Please draw the barrel between a vacuum nozzle's wheels. Origin: the wheel axis, y rearward.

It tilts 60° up in a link whose 16.3 mm eyes lie at x ±35.3 to 38.5. Outside them, from x ±39, run two wheels with 16.5 mm hubs and treads at x ±44 to 55, each kept on by a 3.5 × 13 mm screw and an 11 mm washer at x ±50.2. The washer holds a lip in the hub, at x ±48.3 to 50, with a 7.4 mm hole. At full tilt it stops on a cover edge 22 mm ahead and 28 mm up; untilted, on the edge of the link's bottom panel, 2.2 mm ahead and 20.8 to 24 mm down.

On a line 7.5 mm above the axis, a bellows, 42 mm across, enters from the front; its 30.4 mm cuff snaps into a wall ending at y 44. From behind, an elbow spigot, 43.1 mm tapering to 42.8 and 19.8 mm long, turns in the barrel. A sprung ring on it has two side lugs, 12 × 6 mm and 47 mm across, at y 53 to 59.

Loads: 375 N a wheel, 10 Nm sideways from the elbow, 5 Nm on the stop. 300,000 yearly.

Axles, hose seat and swivel bearing must stay in line, so I mould them as one piece in ABS.

The stubs are 16 mm tubes with 2 mm walls, round a 7 mm boss for the screw. With the wheel's load 14.2 mm from the root, 375 × 14.2 / 275 = 19 MPa. The body's sides, which carry them, are 4 mm thick, and the other walls 2.2 mm.

The collar's bore is 43.6 mm at its mouth and ends on a flat bulkhead at y 44, which takes the push and seals against the spigot. Two windows, 14.4 × 6.4 mm, take the ring's lugs. At the windows the collar's wall is 2.9 mm, and 5 mm of it remains behind each to resist the pull.

In front, a 45 mm room and a scooped mouth let the bellows bend. The mouth is cut back for the tilt, and its lip is the stop at full tilt; two tabs on its lower edge stop the untilted barrel. The mould opens along the collar, and a slide each side hollows the stub and forms the window.

The model, in FreeCAD:

```python
"""Barrel. z points down, to the floor, so the top of a PILLOW section is the barrel's underside."""

import FreeCAD as App
import Part
from FreeCAD import Vector
from math import radians, tan

WALL = 2
RIB = 1.6
DRAFT, FINE = 1, 0.6  # FINE: draft of ribs, posts and bores
DEEP = -72
DUCT_Z = -34
DUCT_D = 30.4
SCREW_D = 3.5
PILOT = 2.9
AXLE_Z = -26.5
AXLE_D = 16
AXLE_END = 50.2
AXLE_STEP = 48
LINK_X = 38.5
EYE_R = 24
SLIT = 2.2
SEAM = -20
SCOOP = (10, 19.5, 25)
PILLOW = [(0, 69.8, 24, -34.5, 4), (12, 69.4, 23.5, -34.2, 5), (23, 68.5, 21.5, -33.6, 9), (32, 65, 17, -31, 15), (39, 46, 9, -24, 16)]
PILLOW_WALL, SIDE_WALL, BLEND_R, EAR_R, LIP = 2.2, 4, 6, 13, (15, -36)
COLLAR_D, COLLAR_BORE, BULKHEAD, COLLAR_END, PATCH = 49, 43.6, 44, 64, (28, 14, 0.5)
RING_Y = 53
RING_W = 6
LUG_W = 12
HOSE_ROOM = 45
HOSE_SEAT = 38.5
BORE_Z = DUCT_Z - AXLE_Z
SIDES = (-1, 1)
X, Y, Z = Vector(1, 0, 0), Vector(0, 1, 0), Vector(0, 0, 1)
ALONG_X, ALONG_Y = App.Rotation(Y, Z, X), App.Rotation(Z, X, Y)  # features along x are placed by (y, z), those along y by (z, x)


def slope(degrees):
    return tan(radians(degrees))


def rounded(length, width, radius):
    x, y = length / 2 - radius, width / 2 - radius
    centres = [Vector(-x, -y, 0), Vector(x, -y, 0), Vector(x, y, 0), Vector(-x, y, 0)]
    outward = [Vector(0, -radius, 0), Vector(radius, 0, 0), Vector(0, radius, 0), Vector(-radius, 0, 0)]
    edges = []
    for i, out in enumerate(outward):
        start, end = centres[i], centres[(i + 1) % 4]
        edges.append(Part.makeLine(start + out, end + out))
        edges.append(Part.makeCircle(radius, end, Z, i * 90 - 90, i * 90))
    return Part.Wire(edges)


def pad(spot, size, z0, z1, draft=FINE, on=ALONG_Y):
    """A boss, rib or pocket that narrows by draft from z0 to z1. size, at z0: a diameter, or length, width and corner radius."""
    sections = []
    for z, less in ((z0, 0), (z1, abs(z1 - z0) * slope(draft))):
        if not isinstance(size, tuple):
            section = Part.Wire(Part.makeCircle(size / 2 - less))
        elif len(size) == 3:
            section = rounded(size[0] - 2 * less, size[1] - 2 * less, size[2] - less)
        else:
            x, y = size[0] / 2 - less, size[1] / 2 - less
            section = Part.makePolygon([Vector(-x, -y, 0), Vector(x, -y, 0), Vector(x, y, 0), Vector(-x, y, 0), Vector(-x, -y, 0)])
        sections.append(section.translated(Vector(spot[0], spot[1], z)))
    solid = Part.makeLoft(sections, True, True)
    solid.Placement = App.Placement(Vector(0, 0, 0), on)
    return solid


def pillow(inset):
    """The barrel's body, so far inside its skin; its sides, which carry the axles, are thicker."""
    wires = []
    for (y, width, top, bottom, corner), forward in zip(PILLOW, (0, 0, 0.15, 0.45, 0.8)):
        section = rounded(top - bottom - 2 * inset, width - 2 * inset * SIDE_WALL / PILLOW_WALL, corner - inset)
        wires.append(section.translated(Vector((top + bottom) / 2, 0, y - inset * forward)))
    solid = Part.makeLoft(wires, True, False, False, 8)
    solid.Placement = App.Placement(Vector(0, 0, 0), ALONG_Y)
    return solid


def barrel_mouth():  # cut back for the tilt, and scooped for the bent hose
    y, across, along = SCOOP
    ellipse = Part.Ellipse(Vector(0, y - along, DEEP), Vector(across, y, DEEP), Vector(0, y, DEEP))
    scoop = Part.Face(Part.Wire(ellipse.toShape())).extrude(Vector(0, 0, SEAM - DEEP))
    outline = [(0, -EAR_R), LIP, (LIP[0], DEEP), (-20, DEEP), (-20, -EAR_R), (0, -EAR_R)]
    profile = Part.makePolygon([Vector(-LINK_X, y, z) for y, z in outline])
    return Part.Face(profile).extrude(Vector(2 * LINK_X, 0, 0)).fuse(scoop)


def stub_axle():  # along z: a tube with a short cone at its root, round the screw's boss
    r, root = AXLE_D / 2, PILLOW[0][1] / 2 + 0.4
    tube = [(0, root - 2), (r + 2, root - 2), (r, root), (r, AXLE_STEP), (r - WALL, AXLE_STEP), (r - WALL - 0.15, root)]
    boss = [(SCREW_D + 0.15, root), (SCREW_D, AXLE_END), (PILOT / 2, AXLE_END), (PILOT / 2 - 0.15, root), (0, root)]
    profile = Part.makePolygon([Vector(x, 0, z) for x, z in tube + boss + tube[:1]])
    return Part.Face(profile).revolve(Vector(0, 0, 0), Z, 360)


def collar_window(side):
    return pad((RING_Y + RING_W / 2 - 0.2, BORE_Z), (RING_W + 0.4, LUG_W + 2.4, 1), side * 20, side * AXLE_END, -DRAFT, ALONG_X)


side_x, bore = PILLOW[0][1] / 2, (BORE_Z, 0)

# shallow panel on the collar
patch_floor = pad(bore, COLLAR_D - 2 * PATCH[2], COLLAR_END, BULKHEAD, -DRAFT)
patch_floor = patch_floor.rotated(Vector(0, 0, BORE_Z), Y, 180)  # keeps the cone's seam line off the panel
patch = pad((BORE_Z + COLLAR_D / 2, 0), (COLLAR_D / 2, PATCH[0]), COLLAR_END, COLLAR_END - PATCH[1], DRAFT).cut(patch_floor)

ear_disc = Part.makeCylinder(EAR_R, 2 * LINK_X)
ear_disc.Placement = App.Placement(Vector(-LINK_X, 0, 0), ALONG_X)

collar = pad(bore, COLLAR_D, COLLAR_END, PILLOW[2][0] - 3, -DRAFT)
rim = max(collar.Edges, key=lambda edge: edge.CenterOfMass.y)
barrel = collar.makeFillet(0.8, [rim]).cut(patch).fuse(pillow(0))

# the seam between collar and pillow
seam = [e for e in barrel.Edges if e.BoundBox.YMin > PILLOW[2][0] - 3 and e.BoundBox.YMax < BULKHEAD]
barrel = barrel.makeFillet(BLEND_R, seam)

barrel = barrel.cut(pillow(PILLOW_WALL))
barrel = barrel.cut(pad(bore, HOSE_ROOM, BULKHEAD - WALL, PILLOW[1][0], -FINE))
barrel = barrel.cut(pad(bore, COLLAR_BORE, COLLAR_END, BULKHEAD, FINE))
barrel = barrel.fuse(pad(bore, DUCT_D + 2 * RIB, HOSE_SEAT, BULKHEAD - WALL, -DRAFT))  # the hose's cuff snaps through it
barrel = barrel.cut(pad(bore, DUCT_D, BULKHEAD, HOSE_SEAT, -FINE))
barrel = barrel.cut(barrel_mouth())

for side in SIDES:
    ear = pad((0, side * (side_x - SIDE_WALL / 2)), (3 * EAR_R, SIDE_WALL), 0, -EAR_R, DRAFT)
    barrel = barrel.fuse(ear.common(ear_disc))
for side in SIDES:
    barrel = barrel.fuse(stub_axle().rotated(Vector(0, 0, 0), Y, side * 90))
    barrel = barrel.fuse(pad((EYE_R - 1.5, side * 22), (1.3, 14), 0, -SLIT, 0))  # stops against the link's panel
    barrel = barrel.cut(collar_window(side))

result = barrel
Part.show(result)
```
